An oil-filled wheel hub with a motor inside is closed on each side by one of these, which also carries the wheel on its fixed axle and holds the bead of a 4.00-8 tyre. Measured from the wheel's mid-plane along the axle, the rim's barrel, 202 mm across, ends at z 50, with an O-ring of 167 mm mean diameter in its face and six M6 threads on a 178 mm circle, the first at 13 degrees; the tyre's bead needs a flange from z 44, its 8 mm valve passes at radius 95 and -77 degrees, a 25 x 47 x 12 bearing starts at z 50 with a 25 x 40 x 7 seal outside it, and nothing may pass z 75. The bearing sees 1.8 kN across and 670 N along the axle, the oil is changed through an M10 x 1 plug with an 8 mm shank on a 1 mm ring, and 1,200 covers go out a year into mud and rain, at -5 to 45 °C.

Bearing seat, seal seat, rim flange and lid in one piece suggest a casting, and 1,200 a year pay for a sand pattern but hardly for a die. A356 is light and casts tight.

The inside is turned in one chucking, so that the bearing's seat runs true with the 202 mm recess that centres the cover on the barrel. The outer ring turns under a load that stands still, so its seat is 0.02 mm tight. That holds only while the hub is cool: on 47 mm, A356 grows by 0.00045 mm a degree more than the steel ring, so the grip is gone 45 degrees above the 20 °C of the workshop, at 65 °C, and on a day of 45 °C the motor need add only 20. By its grip alone the ring would then creep and wear its seat, so it is set in with medium-strength retaining compound for bearings, good to 150 °C, on a degreased seat; the hub gets its oil only when this has hardened. The bearing goes in from inside, and the narrower seal bore behind it takes the push along the axle.

The wall is 6 mm round the screws, 4.5 mm under their heads, and grows into a boss that ends at z 70. The flange reaches 232 mm across; as it comes off with the cover, the tyre slides on without levers. But the six screws that close the hub also hold this flange against the tyre's pressure, and a cover loosened on a hard tyre can fly off. So raised letters between boss and screws say "LET TYRE DOWN FIRST". They are 8 mm high, in strokes 1.2 mm wide that stand about 1 mm proud; at a height of 5 mm, only 0.7 mm of sand would part the bars of an E, and it would break away. The plug lies at radius 66, inside the O-ring, on a face at z 57, where its shank ends flush with the inside.

The model, in CadQuery:

```python
"""Hub cover. Carries a main bearing, its seal and one flange of the rim; both sides share it. It closes on an O-ring, and comes off only with the tyre let down."""

import math
import cadquery as cq

CLEAR = {3: 3.4, 3.5: 4, 4: 4.5, 5: 5.5, 6: 6.6, 8: 9}
B6005 = (25, 47, 12, 32)
SEAL, BORE_SEAT = (25, 40, 7), 0.02  # the bearing's outer ring sits in N7, with retaining compound
HUB_HALF = 50
HUB_BOSS_Z = 70
BEAD_D, RIM_D, BEAD_Z = 202, 232, 44  # bead seat of a 4.00-8 tyre
HUB_SCREW_R = 89
HUB_SCREW_TURN = 13
HUB_FACE_Z = 56
OIL_PLUG = 10
OIL_PLUG_R = 66
OIL_SPOT_D = 16
OIL_SPOT_Z = 57
VALVE_R = 95
VALVE_HOLE = 9
VALVE_TURN = -77
WARNING, WARNING_R = "LET TYRE DOWN FIRST", 58
LETTER, STROKE, LETTER_TURN = (5.2, 8), 1.2, 7  # width and height; the turn from one letter to the next
# The strokes of each letter run from key to key of a telephone: 1 is top left, 9 bottom right.
STROKES = {"D": "712687", "E": "3179 46", "F": "317 46", "I": "28", "L": "179", "N": "7193", "O": "71397",
           "R": "71364 59", "S": "314697", "T": "13 28", "W": "17593", "Y": "153 58", " ": ""}


def polar(r, a):
    return r * math.cos(math.radians(a)), r * math.sin(math.radians(a))


def turn(a):
    return cq.Location((0, 0, 0), (0, 0, 1), a)


def lettering(words, r, z0, z1):
    """Letters in an arc about the z axis, with their feet toward it."""
    keys = {str(k + 1): ((k % 3 - 1) * (LETTER[0] - STROKE) / 2, (1 - k // 3) * (LETTER[1] - STROKE) / 2) for k in range(9)}
    sketch = cq.Sketch()
    for n, letter in enumerate(words):
        place = turn(((len(words) - 1) / 2 - n) * LETTER_TURN) * cq.Location((0, r, 0))
        for line in STROKES[letter].split():
            for (x, y), (u, v) in zip([keys[k] for k in line], [keys[k] for k in line[1:]]):
                middle = cq.Location(((x + u) / 2, (y + v) / 2, 0))
                along = turn(math.degrees(math.atan2(v - y, u - x)))
                sketch.push([place * middle * along]).rect(math.hypot(u - x, v - y) + STROKE, STROKE)
    sketch.reset().clean()
    return cq.Workplane("XY", origin=(0, 0, z0)).placeSketch(sketch).extrude(z1 - z0)


HUB_SCREWS = [polar(HUB_SCREW_R, HUB_SCREW_TURN + 60 * k) for k in range(6)]
VALVE_AT, OIL_PLUG_AT = polar(VALVE_R, VALVE_TURN), (-OIL_PLUG_R, 0)
# Profiles of (diameter, z)
HUB_COVER_INSIDE = [(BEAD_D + 1, BEAD_Z), (BEAD_D, BEAD_Z + 0.5), (BEAD_D, HUB_HALF), (B6005[1] + 1, HUB_HALF), (B6005[1] - BORE_SEAT, HUB_HALF + 0.5),
                    (B6005[1] - BORE_SEAT, HUB_HALF + B6005[2]), (SEAL[1], HUB_HALF + B6005[2]), (SEAL[1], HUB_BOSS_Z)]
RIM_FLANGE = [(BEAD_D + 12, BEAD_Z), (RIM_D, BEAD_Z + 7)]
HUB_COVER_OUTSIDE = [(RIM_D - 0.6, HUB_FACE_Z + 3), (RIM_D - 8, HUB_FACE_Z + 3), (RIM_D - 16, HUB_FACE_Z), (2 * HUB_SCREW_R - 20, HUB_FACE_Z),
                     (2 * HUB_SCREW_R - 30, HUB_FACE_Z + 2), (80, HUB_FACE_Z + 4), (66, HUB_FACE_Z + 8), (60, HUB_BOSS_Z)]
HUB_SPOT_Z, HUB_SPOT_D = HUB_FACE_Z - 1.5, 13

profile = [(d / 2, z) for d, z in [*HUB_COVER_INSIDE[::-1], *RIM_FLANGE, *HUB_COVER_OUTSIDE]]
top = cq.Workplane("XY", origin=(0, 0, HUB_BOSS_Z))
depth = HUB_BOSS_Z - HUB_HALF

cover = (
    cq.Workplane("XZ")
    .polyline(profile)
    .close()
    .revolve(360, (0, 0), (0, 1))
    .union(lettering(WARNING, WARNING_R, HUB_FACE_Z + 2, HUB_FACE_Z + 4))  # cast on, about 1 mm proud
)
cover = (
    cover.copyWorkplane(top)
    .pushPoints(HUB_SCREWS)
    .cboreHole(CLEAR[6], HUB_SPOT_D, HUB_BOSS_Z - HUB_SPOT_Z, depth)
)
cover = cover.copyWorkplane(top).pushPoints([VALVE_AT]).hole(VALVE_HOLE, depth)  # for the valve
cover = (
    cover.copyWorkplane(top)
    .pushPoints([OIL_PLUG_AT])
    .cboreHole(OIL_PLUG, OIL_SPOT_D, HUB_BOSS_Z - OIL_SPOT_Z, depth)
)

result = cover
```
